Anchors the lever of a toggle latch on a turning grill basket.

- Datum: the lever pin's axis above the flat steel end plate; X points to the hook that the latch pulls on.
- Pin: 2.5 in diameter, 7 above the plate, across X.
- Lever: a channel, 14 wide inside, straddling this part. Shut, its web's underside is 12 above the plate.
- The lever must stop once it has opened a little over 105°. At 105° its web's front edge is about 4.3 ahead of the pin.
- Pull along +X at the pin: about 80 N shut and 140 N at the moment of closing.
- Hot, greasy, washed; the plate is stainless and 2 thick.
- 300 a year.

Two ears joined by a floor hold the pin at both ends, and come from one piece of 1 mm stainless 304, laser-cut and formed over a mandrel. The outside width of 13.5 mm leaves 0.25 mm to the lever on each side.

Each ear is 8 mm wide with a round top, 11 mm high, so it clears the lever's web by 1 mm. Its front edge lies 4 mm ahead of the pin. The opening lever's web lands there, so no separate stop is needed.

On closing, each ear takes 70 N, 7 mm above the plate. That is 490 N mm on a section modulus of 10.7 mm³, or 46 MPa. The pin hole is 2.7 mm.

The part is welded to the plate along its two bends. A 9.5 mm wide tongue of the floor runs back 16 mm from the pin.

CAD program (OpenSCAD, mm):

```openscad
// Latch base. The origin lies on the end plate, 7 mm below the pin's axis.

$fn = 96;

LATCH_T = 1;
PIN_HOLE = 2.7;
PIN_H = 7;
EYE_R = 4;
BASE_W = 13.5;
BASE_L = 16;
TONGUE_R = 2;
eps = 0.01;

// Upright rectangle standing on y = 0, with its bottom corners rounded
module round_bottom(w, h, r) {
    hull() {
        for (s = [-1, 1])
            translate([s * (w / 2 - r), r])
                circle(r);
        translate([-w / 2, r])
            square([w, h - r]);
    }
}

// U-shaped strip, bent around the X axis; the eyes trim its ends and top
module strip() {
    h = PIN_H + EYE_R + eps;
    rotate([90, 0, 90])
        linear_extrude(2 * (EYE_R + eps), center = true)
            difference() {
                round_bottom(BASE_W, h, 2 * LATCH_T);
                translate([0, LATCH_T])
                    round_bottom(BASE_W - 2 * LATCH_T, h, LATCH_T);
            }
}

// Rounded eyes with the pin hole
module eyes() {
    rotate([90, 0, 0])
        linear_extrude(2 * BASE_W, center = true)
            difference() {
                hull()
                    for (s = [-1, 1])
                        translate([0, s * PIN_H])
                            circle(EYE_R);
                translate([0, PIN_H])
                    circle(d = PIN_HOLE);
            }
}

// Base tongue
module tongue() {
    w = BASE_W - 4 * LATCH_T;
    linear_extrude(LATCH_T)
        hull()
            for (x = [-BASE_L + TONGUE_R, -TONGUE_R], s = [-1, 1])
                translate([x, s * (w / 2 - TONGUE_R)])
                    circle(TONGUE_R);
}

union() {
    intersection() {
        strip();
        eyes();
    }
    tongue();
}
```
